Owners lift a pool robot out of the water, full, by this part at its nose: 180 N, pulling forward and 8.5° upward at y=-213, z=164. In mm from the floor midway between the axles (y rearward, z up), it stands on four chassis towers at x=±132, y=-169 and -146, z=190, with 3.5 mm screws from below, and fills a gap up to 288 wide in the body, whose nose runs through y=-240, z=105, y=-230, z=166 and y=-196, z=207. The lid's edge passes above at z=213, and its latch, 18 wide with its top at z=208, must hook 2.2 in front of y=-150; a 14 mm cable guard rises forward at 35° from x=-64, y=-162, z=167; glued trim 1.35 thick covers both shoulders (x=94 to 138 and x=-96 to -134). It lives in sun and chlorine; 30,000 a year.

The pull acts 26 mm below the tower tops and well in front of them, so it tips the part as well as dragging it: about 6.1 N m, which over the 23 mm between the screw rows is some 130 N on each of two screws. I give each post a pilot hole at least 17.5 mm deep, join the posts in pairs with a web, and run a 2.2 mm brace from each into the wall of the finger recess.

ASA stands the sun, and injection moulding gives the hollow form with 3 mm walls. The recess leaves a bar across the nose, with a slot 168 mm wide and up to 28 mm deep behind it for four fingers; its upper edges are rounded to 2.5 mm. The fingertips curl under the foot of the bar's 3 mm rear wall, 20 mm further down at z=154, with 180 N in the hand, and a square edge would cut into them: I round the foot on both sides to 1.45 mm, which leaves only 0.1 mm of flat between the two rounds. The latch's edge slopes at 17°, so that pulling on the shut lid draws the latch further in. Two small pads at z=213 take the closed lid, and a notch open below lets the part drop over the cable guard.

CAD program (CadQuery, mm):

```python
"""Handle."""

import math
import cadquery as cq

PILOT = 2.8
BOSS = 7.4
DRAFT = 0.6
SEAM = 0.3  # gap between covers
LID_SEAM = [(230, 254), (174, 254, 200), (57, 245, 300), (-8, 245, 200), (-99, 228, 250), (-148, 213, 20), (-270, 213)]  # y, z of the lid's lower edge
LID_GAP = 0.8
BUTTON_ARM_W = 18
KEEPER_Y = -150
KEEPER_Z = 208.1
BARB_HOOK = 17
BODY_WALL = 3
NOSE = [(-241, 70), (-240, 105), (-237.5, 138), (-230, 166), (-216, 190), (-196, 207), (-170, 219), (-130, 234)]  # y, z on the middle plane
NOSE_SWEEP = [(0, 0), (40, 1.3), (80, 5.5), (115, 12), (140, 20), (155, 29), (166, 39)]  # x, set-back
BRUSH_ARCH = [(144, 60), (141, 141, 30)]
HATCH_X, HATCH_Y = 128, (-134.5, 125)  # opening under the lid
HANDLE_PLAN = [(108, -250), (118, -226), (138, -186, 60), (144, -149), (120, -124)]
TROUGH = [(90, 174, 14), (100, 230)]  # x, z
TROUGH_BACK = [(-181, 165), (-178.5, 199, 5), (-171, 202, 4), (-168, 235)]  # y, z
GRIP_SLOT, GRIP_SLOT_Z = [(0, -213, 400), (84, -209, 9), (84, -184.5, 6)], 154
TROUGH_EDGE_R, GRIP_EDGE_R, GRIP_FOOT_R = 3, 2.5, 1.45  # the foot's is just under half the wall
HANDLE_X, HANDLE_POSTS_Y, HANDLE_PILOTS, HANDLE_SEAT = 132, (-169, -146), (17.5, 20), 190
BRACE_ENDS, BRACE_T = [(88, -204), (88, -182)], 2.2  # a brace runs from each post into the trough's wall
BLANK_PLAN = [(102, -187, 3), (96, -221, 3), (120, -214, 5), (134, -182, 3)]
TRIM_PLAN = [(114, -165), (106, -198), (94, -235), (112, -233), (132, -192), (138, -159)]
INLAY_T = 1.2
SLEEVE_AT = (-64, -162, 167)
SLEEVE_TILT = 35
SLEEVE_D = 14
SIDE = "YZ"  # outlines in y, z; offsets are x
REAR = "XZ"  # outlines in x, z; offsets are -y


def tan(degrees):
    return math.tan(math.radians(degrees))


def bearing_to(a, b):
    return math.degrees(math.atan2(b[1] - a[1], b[0] - a[0]))


def both(half):
    """A whole outline from its half with u >= 0."""
    return half + [(-p[0], *p[1:]) for p in reversed(half) if p[0]]


def flipped(points):
    return [(-p[0], *p[1:]) for p in points]


def corners(points):
    """Each corner with the one before and after it, and its radius."""
    spots = [cq.Vector(p[0], p[1]) for p in points]
    return [(spots[k - 1], spots[k], spots[(k + 1) % len(spots)], p[2] if len(p) > 2 else 0) for k, p in enumerate(points)]


def inset(points, distance):
    """The outline moved inward, with its radii."""
    sense = math.copysign(1, sum(a.cross(b).z for a, b, _, _ in corners(points)))
    out = []
    for a, b, c, r in corners(points):
        d0, d1 = (b - a).normalized(), (c - b).normalized()
        spot = b + cq.Vector(-d0.y - d1.y, d0.x + d1.x) * (sense * distance / (1 + d0.dot(d1)))
        out.append((spot.x, spot.y, r and max(r - math.copysign(1, d0.cross(d1).z) * sense * distance, 0.4)))
    return out


def outline(points, plane="XY", height=0):
    """A closed wire through corners (u, v) or (u, v, radius)."""
    ends = []
    for a, b, c, r in corners(points):
        d0, d1 = (b - a).normalized(), (c - b).normalized()
        half = math.acos(max(-1, min(1, d0.dot(d1)))) / 2
        reach = min(r * math.tan(half), 0.48 * (b - a).Length, 0.48 * (c - b).Length)
        middle = b + (d1 - d0).normalized() * (reach * math.tan(half / 2)) if reach > 1e-6 else None
        ends.append((b - d0 * reach, b + d1 * reach, middle))
    wire = cq.Workplane(plane).workplane(offset=height).moveTo(ends[0][0].x, ends[0][0].y)
    for (_, end, middle), (following, _, _) in zip(ends, ends[1:] + ends[:1]):
        if middle is not None:
            wire = wire.threePointArc((middle.x, middle.y), (end.x, end.y))
        wire = wire.lineTo(following.x, following.y)
    return wire.close()


def prism(points, start, end, plane="XY", draft=0):
    """An outline drawn from start to end; with draft it narrows toward the end."""
    root = outline(points, plane, start)
    if draft:
        tip = outline(inset(points, abs(end - start) * tan(draft)), plane, end)
        return cq.Workplane(obj=cq.Solid.makeLoft([root.val(), tip.val()], True))
    return root.extrude(end - start)


def peg(x, y, z, d, length, draft):
    """A round boss or hole, which narrows upward."""
    return cq.Workplane(obj=cq.Solid.makeCone(d / 2, d / 2 - length * tan(draft), length, cq.Vector(x, y, z), cq.Vector(0, 0, 1)))


def fin(profile, thickness, root, way=1):
    """An upright rib in the x, z plane, which thins away from the height of its root."""
    reach = max(way * (p[1] - root) for p in profile) + 0.1
    back = max(way * (root - p[1]) for p in profile) + 0.1
    wedge = both([(thickness / 2 + back * tan(DRAFT), root - way * back), (thickness / 2 - reach * tan(DRAFT), root + way * reach)])
    return prism(profile, -thickness, thickness, REAR).intersect(prism(wedge, -300, 300, SIDE))


def between(rows, at):
    """The row at a place, on curves that pass through the rows and never overshoot them."""
    rows = sorted(rows)
    rates = [[(v - u) / (b[0] - a[0]) for u, v in zip(a, b)] for a, b in zip(rows, rows[1:])]
    slopes = [rates[0], *([2 * p * q / (p + q) if p * q > 0 else 0 for p, q in zip(a, b)] for a, b in zip(rates, rates[1:])), rates[-1]]
    k = min(max(sum(r[0] <= at for r in rows) - 1, 0), len(rows) - 2)
    h = rows[k + 1][0] - rows[k][0]
    t = (at - rows[k][0]) / h
    return [(1 + 2 * t) * (1 - t) ** 2 * a + t * (1 - t) ** 2 * h * p + t * t * (3 - 2 * t) * b + t * t * (t - 1) * h * q for a, b, p, q in zip(rows[k], rows[k + 1], slopes[k], slopes[k + 1])]


def stations(rows, count):
    """Rows at even steps, each with the rate at which its columns change."""
    first, last = rows[0][0], rows[-1][0]
    places = [first + (last - first) * k / (count - 1) for k in range(count)]
    return [(between(rows, s), [(b - a) / 8 for a, b in zip(between(rows, s - 4), between(rows, s + 4))]) for s in places]


def below_seam(drop=0):
    """All that lies under the lid's lower edge."""
    return prism([(y, z - drop, *r) for y, z, *r in LID_SEAM] + [(LID_SEAM[-1][0], -20), (LID_SEAM[0][0], -20)], -230, 230, SIDE)


def behind_nose(depth=0):
    """All that lies behind the swept-back front."""
    curve = cq.Workplane(SIDE).spline(NOSE).val()
    spots = [(curve.positionAt(k / 9), curve.tangentAt(k / 9)) for k in range(10)]
    sections = []
    for (x, back), (_, rate) in stations([(-x, b) for x, b in NOSE_SWEEP[:0:-1]] + NOSE_SWEEP, 19):
        points = []
        for p, t in spots:
            shift = depth * math.hypot(1, rate * t.z)
            points.append((p.y + back + t.z * shift, p.z - t.y * shift))
        section = (
            cq.Workplane(SIDE, origin=(x, 0, 0))
            .spline(points, parameters=list(range(10)))
            .lineTo(-60, 300)
            .lineTo(-20, 300)
            .lineTo(-20, 30)
            .lineTo(points[0][0] - 1, 30)
            .close()
        )
        sections.append(section.val())
    return cq.Workplane(obj=cq.Solid.makeLoft(sections))


def hatch():
    """The opening under the lid, with the notch for the lid's latch."""
    return prism(both([(BUTTON_ARM_W / 2 + 4, KEEPER_Y, 2), (BUTTON_ARM_W / 2 + 4, HATCH_Y[0], 2), (HATCH_X, HATCH_Y[0], 4), (HATCH_X, HATCH_Y[1], 4)]), 200, 270)


def trough(grow=0):
    """The recess for the fingers behind the grip."""
    across = prism(inset(both(TROUGH), -grow), 150, 270, REAR)
    along = prism(inset(TROUGH_BACK + [(-265, 235), (-265, 165)], -grow), -120, 120, SIDE)
    return across.intersect(along)


def grip_slot(grow=0, foot=140):
    return prism(inset(both(GRIP_SLOT), -grow), TROUGH[0][1] + 8, foot, draft=DRAFT)


def sleeve_notch():
    """Open below, so that the handle drops over the cable's sleeve."""
    (x, y, z), r = SLEEVE_AT, SLEEVE_D / 2 + 0.5
    top = z + (y - TROUGH_BACK[0][0]) * tan(SLEEVE_TILT) + r + 1
    return prism([(x - r - 2.4, 140), (x + r + 2.4, 140), (x + r - 0.2, top, r - 0.5), (x - r + 0.2, top, r - 0.5)], 174, 188, REAR)


region = prism(inset(both(HANDLE_PLAN), SEAM), 125, 260)

# a web joins each pair
y0, y1 = HANDLE_POSTS_Y
bosses = prism([(HANDLE_X - 1.2, y0), (HANDLE_X + 1.2, y0), (HANDLE_X + 1.2, y1), (HANDLE_X - 1.2, y1)], 220, HANDLE_SEAT, draft=DRAFT)
for y, end in zip(HANDLE_POSTS_Y, BRACE_ENDS):
    post = (HANDLE_X, y)
    reach = math.dist(post, end)
    brace = fin([(2, HANDLE_SEAT), (9, HANDLE_SEAT), (reach, TROUGH[0][1]), (reach, 222), (2, 222)], BRACE_T, 210, -1)
    bosses = bosses.union(peg(*post, HANDLE_SEAT, BOSS, 30, -DRAFT))
    bosses = bosses.union(brace.rotate((0, 0, 0), (0, 0, 1), bearing_to(post, end)).translate((*post, 0)))
bosses = bosses.mirror("YZ", union=True)

keeper = [(KEEPER_Y, KEEPER_Z), (KEEPER_Y, KEEPER_Z + 2), (KEEPER_Y - 2 / tan(BARB_HOOK), KEEPER_Z + 2)]
room = (
    prism(inset(both(HANDLE_PLAN), -3), 120, 265)
    .intersect(behind_nose(BODY_WALL))
    .intersect(below_seam(LID_GAP + BODY_WALL))
    .cut(trough(BODY_WALL))
    .cut(grip_slot(BODY_WALL, GRIP_SLOT_Z))
    .cut(bosses)
)
rests = cq.Workplane("XY", origin=(0, 0, LID_SEAM[-1][1])).pushPoints([(70, -162), (-70, -162)]).circle(3).extrude(-2)  # the shut lid lies on these

# the recesses, with rounded mouths
handle = behind_nose().cut(trough())
handle = handle.edges("%BSPLINE").edges(cq.selectors.BoxSelector((-120, -260, 150), (120, -150, 230))).fillet(TROUGH_EDGE_R)
handle = handle.cut(grip_slot())
handle = handle.edges(cq.selectors.BoxSelector((-87, -216, 173), (87, -182, 177), boundingbox=True)).fillet(GRIP_EDGE_R)

handle = handle.intersect(region).intersect(below_seam(LID_GAP)).cut(room)
foot = cq.selectors.BoxSelector((-200, -300, GRIP_SLOT_Z - 0.1), (200, 0, GRIP_SLOT_Z + 0.1), boundingbox=True)
handle = handle.edges(foot).fillet(GRIP_FOOT_R)  # the fingertips curl under the foot of the slot's wall
handle = handle.cut(prism(both(BRUSH_ARCH), 196, 270, REAR)).cut(hatch()).cut(sleeve_notch())

# seats for the inlays
inlay_floor = behind_nose(INLAY_T)
for plan in (flipped(BLANK_PLAN), TRIM_PLAN):
    handle = handle.cut(prism(plan, BRUSH_ARCH[1][1] + 1, 225).cut(inlay_floor))

handle = handle.union(rests).union(prism(keeper, -BUTTON_ARM_W / 2 - 1, BUTTON_ARM_W / 2 + 1, SIDE))

# cored holes for thread-forming screws
for y, length in zip(HANDLE_POSTS_Y, HANDLE_PILOTS):
    for x in (HANDLE_X, -HANDLE_X):
        handle = handle.cut(peg(x, y, HANDLE_SEAT, PILOT + 0.1, length, DRAFT))

result = handle
```
